Last gear of a 48:1 toy-size gear motor; it turns the wheel. Distances are along the output axis from the case's middle.

- Driven 2:1 by a 15-tooth pinion, module 0.5, on an axis 11.25 mm away, which spans 5.05 to 7.95 mm.
- Torque 78 mN·m at stall; 250 rpm.
- Runs in a 7 mm bore through the case, whose inside floor is at 8.1 mm.
- The wheel's socket fits a shaft 5.4 mm across and 3.7 mm over flats, from 10 to 18.4 mm. The wheel puts 1.1 N on it at 27 mm.
- A 2 mm steel pin with knurled ends, 2.1 mm over the crests, joins it to a second shaft on the far side. The pin must end at 11 mm.
- A loose gear on that pin ends at 5.5 mm.
- 4,000 a year.

The wheel's torque should not have to pass through a press fit, so gear, journal and flatted shaft are one acetal moulding; the pin only ties the two shafts together and takes bending. Counting only the 3.7 mm round inside the flats, less the pin's bore, 78 mN·m gives under 9 MPa of shear.

The centres and the ratio call for 30 teeth. They are 2.05 mm wide, from 5.65 to 7.7 mm, inside the pinion's length and 0.15 mm clear of the loose gear. An 8.6 mm flange stops 0.15 mm short of the case floor and takes the thrust. The journal is 6.88 mm, for 0.12 mm of play.

The pin's bore is 1.96 mm and blind, so its floor sets how far the pin goes in and with it the end play. From the other end the shaft is cored 6.2 mm deep, which leaves a 1.2 mm web. A shallow well in the gear's back keeps the gate's stub off the running face.

The model, in build123d:

```python
"""Output gear."""

from math import acos, cos, pi, radians, sin, tan
from build123d import *

UP = (Align.CENTER, Align.CENTER, Align.MIN)
DOWN = (Align.CENTER, Align.CENTER, Align.MAX)
CUT = Mode.SUBTRACT
SIDES = (1, -1)  # left, right
DRAFT = 0.5
LEAD_IN = 0.3
CASE_T = 18.8
CASE_FLOOR = 1.3
SHAFT_D, SHAFT_FLATS, SHAFT_END, SHAFT_SHOULDER, SHAFT_HOLE = 5.4, 3.7, 18.4, 10, 1.6  # TT output shaft
SHAFT_WEB = 1.2  # the floor of the bore, on which the output pin's flat end stops
JOURNAL_BORE = 7  # the acetal shaft, greased, runs straight in the case at 250 rpm
RUNNING_PLAY = 0.12
END_PLAY = 0.15
JOURNAL_D = JOURNAL_BORE - RUNNING_PLAY
MODULE, PRESSURE_ANGLE, BACKLASH = 0.5, 20, 0.1
PINION_ADDENDUM, WHEEL_ADDENDUM, ROOT_CLEARANCE = 0.9, 1.2, 0.25  # in modules; with all play taken up the spur stages keep a contact ratio of 1.2
STAGE_WHEEL_TEETH = 30
STAGE_SHIFT = 0.15
PIN_D = 2
PIN_GRIP = 0.04
OUTPUT_PIN_L = 20
OUTPUT_PIN_FOOT = -9
GATE_AT, GATE_WELL_D, GATE_WELL_DEPTH = 5.1, 2.6, 0.6  # the gate's stub stays under the back of each spur gear
OUTPUT_FACE = (5.65, 7.7)
STUB_FLANGE_D = 8.6
CASE_INSIDE = CASE_T / 2 - CASE_FLOOR
THRUST_FACE = CASE_INSIDE - END_PLAY


def rise(height, angle=DRAFT):
    return height * tan(radians(angle))


def rounded_polygon(corners):
    """A face through corners (x, y) or (x, y, radius)."""
    with BuildSketch(mode=Mode.PRIVATE) as face:
        Polygon(*[c[:2] for c in corners], align=None)
        for x, y, *radius in corners:
            if radius:
                fillet(face.vertices().sort_by_distance((x, y, 0))[0], radius[0])
    return face.sketch


def turned(corners):
    """A solid of revolution about z through corners (r, z) or (r, z, radius)."""
    with BuildPart(mode=Mode.PRIVATE) as solid:
        with BuildSketch(Plane.XZ):
            add(rounded_polygon(corners))
        revolve(axis=Axis.Z)
    return solid.part


def flatted(diameter, flats):
    with BuildSketch(mode=Mode.PRIVATE) as section:
        Circle(diameter / 2)
        Rectangle(diameter + 1, flats, mode=Mode.INTERSECT)
    return section.sketch


def involute(angle):
    return tan(angle) - angle


def half_tooth(teeth, shift, radius):
    """Half the angle that an involute tooth fills at this radius."""
    pitch, pressure = MODULE * teeth / 2, radians(PRESSURE_ANGLE)
    thickness = MODULE * (pi / 2 + 2 * shift * tan(pressure)) - BACKLASH / 2
    return thickness / (2 * pitch) + involute(pressure) - involute(acos(min(1, pitch * cos(pressure) / radius)))


def spur(teeth, shift):
    """The outline of a spur gear, with a tooth on +x. Pinions are shifted out, wheels in."""
    pitch = MODULE * teeth / 2
    own, mate = (PINION_ADDENDUM, WHEEL_ADDENDUM) if shift > 0 else (WHEEL_ADDENDUM, PINION_ADDENDUM)
    root, tip = pitch + MODULE * (shift - mate - ROOT_CLEARANCE), pitch + MODULE * (shift + own)
    base = max(root, pitch * cos(radians(PRESSURE_ANGLE)))

    def point(tooth, side, radius):
        angle = 2 * pi * tooth / teeth + side * half_tooth(teeth, shift, radius)
        return radius * cos(angle), radius * sin(angle)

    with BuildSketch(mode=Mode.PRIVATE) as outline:
        with BuildLine():
            for k in range(teeth):
                for side in SIDES:
                    ThreePointArc(*[point(k, side, r) for r in (base, (base + tip) / 2, tip)])
                    if base > root:
                        Line(point(k, side, root), point(k, side, base))
                Line(point(k, -1, tip), point(k, 1, tip))
                Line(point(k, 1, root), point(k + 1, -1, root))
        make_face()
    return outline.sketch


def toothed(teeth, shift, low, high):
    with BuildPart(mode=Mode.PRIVATE) as gear:
        extrude(Plane.XY.offset(low) * spur(teeth, shift), amount=high - low, dir=(0, 0, 1))
    return gear.part


def gear_bore(diameter, low, high):
    """A bore with a lead-in at its lower end."""
    return turned([(0, low), (diameter / 2 + LEAD_IN, low), (diameter / 2, low + LEAD_IN), (diameter / 2, high), (0, high)])


def gate_well(back):
    r = GATE_WELL_D / 2
    with BuildPart(mode=Mode.PRIVATE) as well:
        with Locations((GATE_AT, 0, back)):
            Cone(r, r - rise(GATE_WELL_DEPTH, 15), GATE_WELL_DEPTH, align=UP)
    return well.part


def shaft_end(start, pin_end):
    """Journal and flatted end of the output shaft, bored blind from start for the output pin, and cored from its end."""
    with BuildPart(mode=Mode.PRIVATE) as shaft:
        with Locations((0, 0, THRUST_FACE)):
            Cylinder(JOURNAL_D / 2, SHAFT_SHOULDER - THRUST_FACE, align=UP)
        extrude(Plane.XY.offset(SHAFT_SHOULDER) * flatted(SHAFT_D, SHAFT_FLATS), amount=SHAFT_END - SHAFT_SHOULDER, taper=DRAFT)
        chamfer(shaft.faces().sort_by(Axis.Z)[-1].edges(), LEAD_IN)
    with BuildPart(mode=Mode.PRIVATE) as bore:
        add(gear_bore(PIN_D - PIN_GRIP, start, pin_end))
        with Locations((0, 0, SHAFT_END)):
            depth = SHAFT_END - pin_end - SHAFT_WEB
            Cone(SHAFT_HOLE / 2, SHAFT_HOLE / 2 + rise(depth), depth, align=DOWN)
    return shaft.part, bore.part


shaft, bore = shaft_end(OUTPUT_FACE[0], OUTPUT_PIN_FOOT + OUTPUT_PIN_L)
with BuildPart() as gear:
    add(toothed(STAGE_WHEEL_TEETH, -STAGE_SHIFT, *OUTPUT_FACE))
    with Locations((0, 0, OUTPUT_FACE[1])):
        Cylinder(STUB_FLANGE_D / 2, THRUST_FACE - OUTPUT_FACE[1], align=UP)
    add(shaft)
    add(bore, mode=CUT)
    add(gate_well(OUTPUT_FACE[0]), mode=CUT)

result = gear.part
```
